- Holds a steering encoder over a large gear so that its pinion meshes; a second piece, turned over, holds the gear motor with the same flange across the axis. 100 a year.
- Datum: the steering axis and the gear's top face. Positions are (x, y) in mm.
- Four pillars with 14 mm spigots, 6 mm long, at (±65, 142) and (±65, 190); their shoulders are 15 mm up. An M8 screw down through each, under a 21 × 4 mm washer, clamps the bridge.
- The unit sits on top at (0, 162): 50 mm pilot, 90 mm square flange, M6 screws on a 74 mm square.
- Dogs on the gear, 13 mm across and 8 mm high, run on a radius of 122 mm. At full lock one stands at 120° from x.
- An M12 × 1 switch must see it there. Its face is 15 mm below its collar, with a range of 4 mm. A solid stop must follow within a few degrees.
- Peak tooth force: 3 kN.
- A motor turning on the axis sweeps a radius of 95 mm.

What counts is the pinion's distance from the gear, so the pilot seat and the four pillar seats are bored in one set-up. The blank is laser cut from S355.

The switch settles the thickness. With its collar on a 10 mm plate its face is 25 − 15 = 10 mm above the gear, 2 mm over the dog. A 12 mm plate would use up its whole range. But the face stands only 5 mm below the plate, and the stop screw's head comes within 13 mm of the switch's axis. An ordinary M12 switch with 4 mm range is not made for flush mounting: it wants about 8 mm and 18 mm there free of steel, and may stay on for good. So each bridge takes a flush-mounting one with the same 4 mm range and 15 mm reach. Some of that type still want 2 or 3 mm free behind the face, and the 5 mm here covers them.

A lobe reaches out to the dogs' circle. It carries the M12 × 1 thread at 120° and an M10 thread at 130° for a stop screw, whose 16 mm head hangs in the dog's way. The two heads meet 14.5 mm apart, which is 6.8° on that radius, so the stop acts about 3° past full lock. The plate's inner edge is cut slanting there and stays 104 mm from the axis, clear of the motor.

All threads go right through, so the same piece serves either way up.

The model, in build123d:

```python
"""Steering bridge. Carries the encoder or, turned over, the gear motor; its origin is on the steering axis, and its underside, z = 0, lies 15 mm above the gear's top face."""

import math
from build123d import *

SWITCH_THREAD = 12  # M12 x 1, for a flush-mounting switch with 4 mm range: plate and stop screw are close to its face
STEER_RANGE = 90
MODULE = 3
GEAR_TEETH = 90
PINION_TEETH = 18
PINION_Y = MODULE * (GEAR_TEETH + PINION_TEETH) / 2
PILLAR_SPIGOT = (14, 6)
PILLARS = [(x, y) for x in (-65, 65) for y in (142, 190)]
BRIDGE_T = 10
BRIDGE_PILOT = 50
BRIDGE_HOLES = 74
DOG_R, DOG_ANGLE, DOG_OVERRUN = 122, 30, 10
SIDES = (-1, 1)


def polar(radius, degrees):
    return radius * math.cos(math.radians(degrees)), radius * math.sin(math.radians(degrees))


def grid(dx, dy, x=0, y=0):
    return [(x + i * dx / 2, y + j * dy / 2) for i in SIDES for j in SIDES]


def outline(corners):
    """A face through corners (x, y) or (x, y, radius)."""
    if sum(a[0] * b[1] - a[1] * b[0] for a, b in zip(corners, [*corners[1:], corners[0]])) < 0:
        corners = corners[::-1]
    face = Face(Wire.make_polygon([c[:2] for c in corners]))
    for x, y, radius in (c for c in corners if len(c) == 3):
        face = face.fillet_2d(radius, [face.vertices().sort_by_distance((x, y, 0))[0]])
    return face


def cut_circles(points, d):
    with Locations(*points):
        Circle(d / 2, mode=Mode.SUBTRACT)


STEER_SWITCH, STEER_STOP = polar(DOG_R, STEER_RANGE + DOG_ANGLE), polar(DOG_R, STEER_RANGE + DOG_ANGLE + DOG_OVERRUN)

with BuildPart() as bridge:
    with BuildSketch():
        add(outline([(82, 112, 10), (82, 210, 10), (-94, 210, 10), (-94, 80, 8), (-66, 80, 8), (-34, 112, 10)]))
        cut_circles([(0, PINION_Y)], BRIDGE_PILOT)
        cut_circles(grid(BRIDGE_HOLES, BRIDGE_HOLES, 0, PINION_Y), 6)
        cut_circles(PILLARS, PILLAR_SPIGOT[0])
        cut_circles([STEER_SWITCH], SWITCH_THREAD)
        cut_circles([STEER_STOP], 10)
    extrude(amount=BRIDGE_T)

result = bridge.part
```
